- Joins the glass condenser of a benchtop rotary evaporator to its drive head, which the user lifts by hand. 1,500 a year.
- Datum: the drive housing's end face on the drive axis. Distances run toward the condenser, angles clockwise seen from there.
- Housing: 47 mm bore. A ball bearing's outer ring lies 3 mm inside the face and must be held there; nothing may touch it within 41 mm diameter. Three M4 threads, 39.5 mm from the axis, at 60, 200 and 300 degrees.
- A 30 mm circlip turns inside the bore.
- PTFE seal: disc 62.6 mm across and 3 mm thick, its back 23 mm out. Its sprung lip, 25 mm across, points inward.
- The condenser's glass flange, 62 mm across, is pressed on to the seal by a hand nut, M70 x 2, which starts 19 mm out.
- Load: 24 N of condenser, up to 154 mm beyond the seal.
- A bracket passes 52 mm from the axis.

Bearing, seal and glass have to share one axis, so a single turned part locates all three. A 46.96 mm pilot enters the housing by 3 mm and holds the bearing's outer ring. The 41 mm bore keeps off the rest of the bearing and clears the circlip by 5.5 mm all round.

At the other end, a recess 63 mm wide and 4 mm deep takes the 3 mm seal. The last millimetre centres the glass flange, with 0.5 mm of play each side.

The spigot ends 27 mm out, so the nut gets 6.5 mm of full thread, or just over three turns. A groove of 67 mm diameter, just under the thread's root, lets the threading tool run out.

The load is small: 24 N x 154 mm = 3.7 N m, or about 0.5 MPa in the thin ring round the recess. Aluminium 6061 is therefore ample and keeps the head light. It is turned from tube and anodised. The 12 mm disc sinks the screw heads and leaves 7.5 mm under them.

The part in FreeCAD (millimetres):

```python
"""Drive flange. z = 0 is the housing's end face; z runs into the housing, so distances toward the condenser are negative."""

import math

import FreeCAD as App
import Part
from FreeCAD import Vector

HEAD_R = 47
BEARING = (25, 47, 12)
BEARING_Z = (3, 27)
LIP_D = 41
FLANGE_T = 12
FLANGE_L = 27
FLANGE_THREAD = (70, 2)
FLANGE_BOLTS = 39.5
SEAL_Z = -23


def polar(r, angle):
    return r * math.cos(math.radians(angle)), r * math.sin(math.radians(angle))


def half_section(points):
    """Half a section, (radius, z), ready to revolve."""
    return Part.Face(Part.makePolygon([Vector(r, 0, z) for r, z in points + points[:1]]))


def bores(holes):
    """What these holes take away."""
    return [Part.makeCylinder(d / 2, depth + 0.5, Vector(x, y, z - 0.5)) for (x, y, z), d, depth in holes]


FLANGE_SCREWS = [polar(FLANGE_BOLTS, a) for a in (60, 200, 300)]
FLANGE_HOLES = [h for x, y in FLANGE_SCREWS for h in (((x, y, -FLANGE_T), 4.5, FLANGE_T + 1), ((x, y, -FLANGE_T), 7.5, 4.5))]
SPIGOT_R, PILOT_R, SEAL_R, FLANGE_RELIEF = FLANGE_THREAD[0] / 2, BEARING[1] / 2 - 0.02, 31.5, (67, 4)
FLANGE_FRONT = [
    (SPIGOT_R - 1.5, -FLANGE_L),
    (SPIGOT_R, 1.5 - FLANGE_L),
    (SPIGOT_R, -FLANGE_T - FLANGE_RELIEF[1]),
    (FLANGE_RELIEF[0] / 2, -FLANGE_T - FLANGE_RELIEF[1]),
    (FLANGE_RELIEF[0] / 2, -FLANGE_T),
    (HEAD_R - 1, -FLANGE_T),
    (HEAD_R, 1 - FLANGE_T),
    (HEAD_R, 0),
]
FLANGE_BACK = [(PILOT_R, 0), (PILOT_R, BEARING_Z[0] - 0.5), (PILOT_R - 0.5, BEARING_Z[0])]
FLANGE_BORE = [(LIP_D / 2, BEARING_Z[0]), (LIP_D / 2, SEAL_Z), (SEAL_R, SEAL_Z), (SEAL_R, -FLANGE_L)]

flange = half_section(FLANGE_FRONT + FLANGE_BACK + FLANGE_BORE).revolve(Vector(0, 0, 0), Vector(0, 0, 1), 360)
for bore in bores(FLANGE_HOLES):
    flange = flange.cut(bore)

result = flange
Part.show(result)
```
